A heater's rail clip needs a spring that lifts the heater, so that its lower hook stays behind the rail's lip. One each, 20,000 a year.

It lives in a pocket 4.8 wide, 10.65 high and 38 long, open at both ends. Datum: the pocket's floor. The rail's upper edge, 1 to 1.5 thick, comes up through a gap in that floor along the whole length. In service it stands 0.45 above the floor; to release the heater it rises to 1.8. Two 1.5 mm pins cross the pocket, 28 apart and 4.2 up. They must keep the spring captive and stop it at about 2.4.

Force wanted: over 45 N in service, and between 75 and 100 N at release, so that weight and a cable pull cannot free the heater but a hand can. The cabinet may be damp, and the clip gets warm.

The travel is under 2.5 mm, but the force must be high in a long, low space. A flat strip folded back at both ends fits that: long arms in little height. Spring steel is bent soft on a strip bender, then hardened and coated against damp.

The strip is 4.5 x 1. An arched back, 29 long, ends in two loops of 3.4 radius that stand on the rail's edge. The loops surround the pins, which hold the spring and stop it. An arm 14 long rises from each loop at 19.3°, with its tip near the middle, so that the free spring is 12.2 high. Bent at 12°, to 10.6, it would only just fill the pocket, have no preload and give about 11 N in service. To slide it into the pocket both arms are pressed down by 1.55, which takes some 42 N; the roof then holds them. In service it is pressed to 10.2, and 2.0 at some 27 N/mm gives the 54 N. Over all it is 37.7 long.

I expect 54 N in service and 87 N at release. At the stop, about 100 N, each arm carries 50 N at 16.4 mm from the loop's outer bend: 50 x 16.4/(4.5 x 1²/6) = 1,090 MPa, and about 1,210 MPa inside the curve. That calls for roughly 48 HRC. Force and set are to be tested.

CAD program (CadQuery, mm):

```python
"""Clip spring."""

from math import cos, radians, sin
import cadquery as cq

SPRING_W, SPRING_T, SPRING_L, SPRING_ARCH, LOOP_R = 4.5, 1, 29, 9, 3.4
ARM = 14
ARM_ANGLE = 19.3  # as bent; the pocket presses the arms lower, which gives the preload


def polar(centre, radius, angle):
    """The point at a distance and an angle from a centre."""
    return (
        centre[0] + radius * cos(radians(angle)),
        centre[1] + radius * sin(radians(angle)),
    )


def spring_half():
    """Right half of the arched strip, as bent and free, 12.2 high; in the pocket its arm's end bears on the roof.
    The origin is the middle of the back, +Y is up, and the loop's lowest point lies at Y = -1.68."""
    back_r = SPRING_L / 2 / radians(SPRING_ARCH)
    back = (0, -back_r)
    loop = polar(back, back_r + LOOP_R, 90 - SPRING_ARCH)
    loop_start, loop_end = -90 - SPRING_ARCH, 90 - ARM_ANGLE
    loop_mid = (loop_start + loop_end) / 2

    upper_r, lower_r = back_r + SPRING_T / 2, back_r - SPRING_T / 2
    inner_r, outer_r = LOOP_R - SPRING_T / 2, LOOP_R + SPRING_T / 2
    inner_end = polar(loop, inner_r, loop_end)
    outer_end = polar(loop, outer_r, loop_end)

    return (
        cq.Workplane("XY")
        .moveTo(0, SPRING_T / 2)
        .threePointArc(
            polar(back, upper_r, 90 - SPRING_ARCH / 2),
            polar(back, upper_r, 90 - SPRING_ARCH),
        )
        .threePointArc(polar(loop, inner_r, loop_mid), inner_end)
        .lineTo(*polar(inner_end, ARM, 180 - ARM_ANGLE))
        .lineTo(*polar(outer_end, ARM, 180 - ARM_ANGLE))
        .lineTo(*outer_end)
        .threePointArc(
            polar(loop, outer_r, loop_mid),
            polar(loop, outer_r, loop_start),
        )
        .threePointArc(
            polar(back, lower_r, 90 - SPRING_ARCH / 2),
            (0, -SPRING_T / 2),
        )
        .close()
        .extrude(SPRING_W / 2, both=True)
    )


spring = spring_half().mirror("YZ", union=True)

result = spring
```
